Between the boom and the ailerons a drone's outer wing has a fixed trailing edge. Please design it as one piece per wing, 100 a year, the same for left and right.

The datum is the hinge line of the ailerons; y runs aft. The wing's skins, 1 mm thick, end at y -6 with at least 14 between their inner faces. A wooden web closes the wing at y -10. The new piece must continue the wing's outline: 16 thick at y 0, drooping by 5.7° to a thin edge at y 55.

Along the span there is room from 3 to 518 from the wing's root, where the first hinge bracket begins.

It feels only air pressure, about 1 kPa at worst, and now and then a careless hand. It stays outdoors.

The outline is the same along the whole length, which calls for an extrusion. A PC profile, sawn to length and painted, gives a closed, stiff wedge from a simple die, and because its ends are cut square it serves the other wing as well.

The piece is 514 long, so it ends about 0.5 short of the bracket. At the front a tongue, 13.6 high, slips between the skins and bears on the web, where it is bonded. Its shoulder stands 0.4 behind the skins' edges.

The wedge is hollow to save weight at the back of the wing. Its walls are 0.9, and a 1 mm web at y 20 ties top and bottom together, so that a hand doesn't press them in. From y 46 on it is solid, and it ends 1.6 thick: thin enough for the air, and thick enough not to chip.

The model, in CadQuery:

```python
"""Outer trailing edge. The brief's y is x here: x runs aft from the hinge line, y up, and z along the span from the middle of the piece."""

import math
import cadquery as cq

FLAP, HEEL, TRAILING_EDGE = 55, 8, 0.8  # chord behind the hinge line; half thickness there and at the edge
CAMBER = 0.025  # section
DROOP = math.degrees(math.atan(4 * CAMBER))
SKIN, SKIN_END = 1, 6  # the skins end this far ahead of the hinge line
REAR_SPAR_AT = 10  # its aft face, ahead of the hinge line
OUTER_X = (0, 1510)
BRACKET = 16
HINGE_GAP = 1
PROFILE_WALL = 0.9
AILERON = 470
AILERON_BRACKETS = [OUTER_X[1] - BRACKET / 2 - k * (AILERON + BRACKET + 2 * HINGE_GAP) for k in (2, 1, 0)]  # along the hinge line


def between(pair, share):
    return pair[0] + (pair[1] - pair[0]) * share


def wedge(y, inset=0):
    """Half the thickness of the trailing wedge, y behind the hinge line."""
    return between((HEEL, TRAILING_EDGE), y / FLAP) - inset


def fixed_outline(droop):
    """A fixed piece of trailing edge, with the tongue that enters between the skins."""
    slope = math.tan(math.radians(droop))
    upper = [(y, -slope * y + wedge(y)) for y in (FLAP, 0.4 - SKIN_END)]
    lower = [(y, -slope * y - wedge(y)) for y in (0.4 - SKIN_END, FLAP)]
    tongue = HEEL - SKIN - 0.2
    return [*upper, (0.4 - SKIN_END, tongue), (-REAR_SPAR_AT, tongue), (-REAR_SPAR_AT, -tongue), (0.4 - SKIN_END, -tongue), *lower]


length = AILERON_BRACKETS[0] - BRACKET / 2 - 4
slope = math.tan(math.radians(DROOP))

part = cq.Workplane("XY").polyline(fixed_outline(DROOP)).close().extrude(length / 2, both=True)
for start, end in ((1.4 - SKIN_END, 20), (21, 46)):
    cavity = [(y, -slope * y + side * wedge(y, PROFILE_WALL)) for y, side in ((start, -1), (end, -1), (end, 1), (start, 1))]
    part = part.cut(cq.Workplane("XY").polyline(cavity).close().extrude(length / 2, both=True))

tongue_cavity = (
    cq.Workplane("XY")
    .center(1.2 - REAR_SPAR_AT, 0)
    .box(6, 2 * (HEEL - SKIN - 1.3), length, centered=(False, True, True))
)

result = part.cut(tongue_cavity)
```
